- Output of a micro linear servo: a nut that carries the pushrod and the position sensor's wiper.
- Datum: the lead screw's axis; z up from the board.
- Screw: greased bronze, M0.9, three starts, pitch 0.15, lead 0.45.
- Channel: 2.7 mm wide up to z = −0.70, then 2.1 mm wide up to z = 0.85, where stops stand 14.6 mm apart. Above, a slot 1.15 mm wide through a roof that ends at z = 1.5.
- Stroke 9.1 mm, plus 0.6 mm at each end.
- Board: z = −2.7, with sensor strips 0.8 mm wide centred 0.9 mm either side.
- Wiper: 0.06 mm sheet with two 0.6 mm holes, 1.8 mm apart along the stroke; top face at z = −1.9.
- Pushrod: wire of 0.4 to 0.6 mm, 0.78 N rated, 1.3 N when blocked. Fingers may press on the output.
- Room above: to z = 3.7.
- 100,000 a year.

The stops leave 14.6 − 9.1 − 1.2 = 4.3 mm of length, and the nut uses all of it against tilt. Acetal slides well on greased bronze and hardly swells, which keeps the small gaps open.

The section follows the channel: foot 2.5 mm wide, nut 1.9 mm, tab 0.9 mm. That leaves 0.1 mm beside foot and nut, so the piece cannot turn. Above the foot and the nut the gap is 0.05 mm. Two skids, 0.6 mm wide, stand 0.05 mm off the board between the strips. Pressed by a finger, the slider lands on these faces before the screw bends far.

The tab has link holes of 0.5, 0.6 and 0.7 mm at z = 2.7, clear of the roof. The mould parts through the tab's middle, so its halves form them. The nut is cored from both ends and tapped, with countersunk mouths.

Two 0.5 mm pegs pass through the wiper and are staked into 0.9 mm heads.

The part in FreeCAD (millimetres):

```python
"""Slider. Tab, nut and foot in one. Under the foot stand two skids, and between them two pegs that are staked over the wiper."""

import FreeCAD as App
import Part
from FreeCAD import Vector

SCREW_Z = 2.7
GUIDE_W = 4.0
GUIDE_H = 4.2
WALL = 0.65
CHANNEL_W = GUIDE_W - 2 * WALL
LEDGE_Z, ROOF_Z, NECK_W = 2.0, GUIDE_H - WALL, 2.1  # the channel narrows over the slider's foot, and ends there in the stops
RAIL_GAP = 0.05  # from the slider to board, ledge and roof: they take a knock on the tab before the screw yields
SIDE_GAP = 0.1  # from the slider to the walls
THREAD_D = 0.9
TAP_DRILL_D = 0.75
LEAD_IN = 0.1  # radius on the skids' lower front and back edges
SLIDER_L, TAB_T, TAB_TOP, TAB_CORNER_R, TAB_EDGE_R = 4.3, 0.9, 3.7, 0.9, 0.3
NUT_W, NUT_TOP, NUT_R = NECK_W - 2 * SIDE_GAP, ROOF_Z - RAIL_GAP - SCREW_Z, 0.15
NUT_MOUTH_D = 1.1  # the countersinks keep the grease in the nut
FOOT_W, FOOT_TOP, FOOT_BOTTOM = CHANNEL_W - 2 * SIDE_GAP, LEDGE_Z - RAIL_GAP - SCREW_Z, -1.9
SKID_L, SKID_W, SKID_BOTTOM = 0.5, 0.6, RAIL_GAP - SCREW_Z  # one under each end, between the tracks
LINK_HOLES, LINK_PITCH, LINK_Z = (0.5, 0.6, 0.7), 1.2, 2.7  # for pushrod wire
PEG_D, PEG_PITCH, PEG_HEAD_D, PEG_HEAD_H = 0.5, 1.8, 0.9, 0.3
WIPER_T = 0.06
staked = True
tapped = True

# Tab
slider = Part.makeBox(SLIDER_L, TAB_T, TAB_TOP, Vector(-SLIDER_L / 2, -TAB_T / 2, 0))
corners = [e for e in slider.Edges
           if e.CenterOfMass.z > TAB_TOP - 0.01 and abs(e.CenterOfMass.x) > SLIDER_L / 2 - 0.01]
slider = slider.makeFillet(TAB_CORNER_R, corners)
rims = [e for e in slider.Edges
        if abs(e.CenterOfMass.y) > TAB_T / 2 - 0.01 and e.CenterOfMass.z > 0.1]
slider = slider.makeFillet(TAB_EDGE_R, rims)

# Nut and foot
for width, top in ((NUT_W, NUT_TOP), (FOOT_W, FOOT_TOP)):
    step = Part.makeBox(SLIDER_L, width, top - FOOT_BOTTOM, Vector(-SLIDER_L / 2, -width / 2, FOOT_BOTTOM))
    step = step.makeFillet(NUT_R, [e for e in step.Edges if e.CenterOfMass.z > FOOT_BOTTOM + 0.01])
    slider = slider.fuse(step).removeSplitter()

# Skids
for x in (-SLIDER_L / 2, SLIDER_L / 2 - SKID_L):
    skid = Part.makeBox(SKID_L, SKID_W, FOOT_BOTTOM - SKID_BOTTOM, Vector(x, -SKID_W / 2, SKID_BOTTOM))
    lower = [e for e in skid.Edges
             if e.CenterOfMass.z < SKID_BOTTOM + 0.01 and abs(e.CenterOfMass.y) < 0.01]
    slider = slider.fuse(skid.makeFillet(LEAD_IN, lower))
slider = slider.removeSplitter()

# Thread
thread_r = (THREAD_D if tapped else TAP_DRILL_D) / 2
slider = slider.cut(Part.makeCylinder(thread_r, SLIDER_L + 2, Vector(-SLIDER_L / 2 - 1, 0, 0), Vector(1, 0, 0)))
for way in (-1, 1):
    # 90 degree countersink: as deep as its radius
    mouth = Part.makeCone(NUT_MOUTH_D / 2, 0, NUT_MOUTH_D / 2, Vector(way * SLIDER_L / 2, 0, 0), Vector(-way, 0, 0))
    slider = slider.cut(mouth)

# Link holes
for k, d in enumerate(LINK_HOLES):
    slider = slider.cut(
        Part.makeCylinder(d / 2, 2 * TAB_T, Vector((k - 1) * LINK_PITCH, -TAB_T, LINK_Z), Vector(0, 1, 0)))

# Pegs
peg_l = WIPER_T + PEG_HEAD_H * (1 if staked else (PEG_HEAD_D / PEG_D) ** 2)
for x in (-PEG_PITCH / 2, PEG_PITCH / 2):
    peg = Part.makeCylinder(PEG_D / 2, peg_l, Vector(x, 0, FOOT_BOTTOM), Vector(0, 0, -1))
    if staked:
        head = Part.makeCylinder(PEG_HEAD_D / 2, PEG_HEAD_H, Vector(x, 0, FOOT_BOTTOM - WIPER_T), Vector(0, 0, -1))
        peg = peg.fuse(head).removeSplitter()
    slider = slider.fuse(peg)

result = slider.removeSplitter()
Part.show(result)
```
